Design the floor of a leak tray under the pipework of a coolant cabinet. 200 a year. It should catch drips of water and 25% glycol and lead them past a sensor to a drain.

Origin: cabinet centre, at floor level; x to the right seen from the front, y to the rear. The frame's sides are at x = ±428.5. Fixed plates lie below z = 140 and bearers hang down to z = 190, and the tray slides in from the front between them. Separate end plates, 48 mm high, will be welded on at y = ±700. They set the tray at a fall of 0.5 degrees to the front.

The drain tube, 20 mm outside, enters from below at (150, -550). The leak sensor is a flat disc of 50 mm, glued down at (150, -665). It must lie on a plane surface. Apart from a shallow pool round the sensor, no water should stay in it.

Over 1,400 mm the given fall uses 12 of the 50 mm height, so the slope across must be slight. I make the floor a shallow V, 1.25 degrees a side, from one sheet creased by 2.5 degrees.

The valley is at x = 120. The sensor's edge is then 5 mm clear of the crease, and the disc lies flat on the right half. A 20.2 mm hole for the drain is on the same line.

The halves are 303 and 543 mm wide, which leaves 5.5 mm to the frame on each side. The wide half climbs further, so its rim is 18 mm high against 23, and both tops come out level. At the rear they pass about 4 mm under the bearers. Up to the brim the tray holds about 20 l.

It is 1.5 mm stainless 304, as it stays wet. Laser cutting, one crease and two rim folds make it, and it is passivated after welding.

The model, in CadQuery:

```python
"""Drip tray. The valley lies along y, and the narrow half is level.

Origin: the valley's underside at mid-length, at (120, 0, 150) from the cabinet's datum.
In the cabinet the narrow half rises 1.25 degrees to the right, and the tray falls 0.5 degrees to the front.
"""

import cadquery as cq

SHEET = 1.5
TRAY_D = 1400
TRAY_HALVES = [(303, 23), (543, 18)]
TRAY_SLOPE = 1.25
DRAIN_D = 20
DRAIN_AT = (30, -550)


def tray_half(w, rim):
    return (
        cq.Workplane("XZ")
        .polyline([(0, 0), (-w, 0), (-w, rim), (SHEET - w, rim), (SHEET - w, SHEET), (0, SHEET)])
        .close()
        .extrude(TRAY_D / 2, both=True)
        .edges("|Y")
        .edges(cq.selectors.NearestToPointSelector((-w, 0, 0)))
        .fillet(2 * SHEET)
        .edges("|Y")
        .edges(cq.selectors.NearestToPointSelector((SHEET - w, 0, SHEET)))
        .fillet(SHEET)
    )


fold = 2 * TRAY_SLOPE

narrow, wide = [tray_half(*half) for half in TRAY_HALVES]
drain = cq.Workplane("XY").center(*DRAIN_AT).circle((DRAIN_D + 0.2) / 2).extrude(SHEET)

result = (
    narrow.rotate((0, 0, 0), (0, 0, 1), 180)
    .union(wide.rotate((0, 0, 0), (0, 1, 0), fold))
    .cut(drain)
)
```
